We need a beam to carry equipment across the welded steel frame of an unmanned helicopter. It spans two parallel round tubes, 25 mm in diameter, with their axes 430 mm apart.

Take the midpoint between the axes as datum. Equipment is held by two M8 screws, 125 mm either side of it and square to the plane of the axes. It seats on a flat face 10 mm from that plane. Only the screw's side can be reached once the frame is filled. On the far side a tank floor may lie 10 mm from the plane, so nothing may stand beyond that.

Each screw pulls or presses with up to 610 N in a 2.5 g landing. The place is wet and dirty. We build 30 aircraft with 14 beams each, so 420 a year.

The two limits, 10 mm each side of the tube axes, leave a beam 20 mm high. I saw it from 20 x 20 x 2 mm S355 channel, which welds straight to the frame and is painted with it. The flat back is the seat.

Both ends are coped to 25 mm, so they wrap the tubes and weld without filling a gap. The back has 10.5 mm holes at ±125 mm for self-clinching M8 nuts. These are pressed in from the open side and stay within the channel, so a screw needs no second spanner.

Taken as simply supported, the beam bends with 610 N × 90 mm = 55 N m. At the holes the section modulus is about 310 mm³, which gives 177 MPa against a yield of 355. A closed tube would be stiffer, but would leave no way in for the nuts.

The back also has a 6 mm drain hole at mid-length. Without it, a beam that lies open side up, as under the tank, could not drain: the tubes close its ends, and it would hold about 0.1 litres of dirty water. The bending moment there is the same as at the 10.5 mm holes, so the smaller hole is no new weak spot.

At 420 a year, a saw stop, a hole saw and one drilling jig are all the tooling it needs.

The model, in OpenSCAD:

```openscad
// Cross member.

$fn = 96;
eps = 0.01;

FRAME_Y = 215;
LONGERON_D = 25;
CHANNEL = 20;
CHANNEL_WALL = 2;
BOLT_Y = 125;  // every unit bolts to the cross members on this half spacing
DRAIN_HOLE_D = 6;  // empties a beam that lies open side up

hole_d = 10.5;
half = CHANNEL / 2;

module channel() {
    difference() {
        cube([2 * FRAME_Y, CHANNEL, CHANNEL], center = true);
        translate([-FRAME_Y - eps, CHANNEL_WALL - half, CHANNEL_WALL - half])
            cube([2 * (FRAME_Y + eps), CHANNEL - 2 * CHANNEL_WALL, CHANNEL - CHANNEL_WALL + eps]);
    }
}

difference() {
    channel();

    for (side = [-1, 1]) {
        // cope around the longeron
        translate([side * FRAME_Y, 0, 0])
            rotate([90, 0, 0])
                cylinder(d = LONGERON_D, h = CHANNEL + 2 * eps, center = true);

        // bolt hole
        translate([side * BOLT_Y, 0, 0])
            cylinder(d = hole_d, h = CHANNEL + 2 * eps, center = true);
    }

    cylinder(d = DRAIN_HOLE_D, h = CHANNEL + 2 * eps, center = true);
}
```
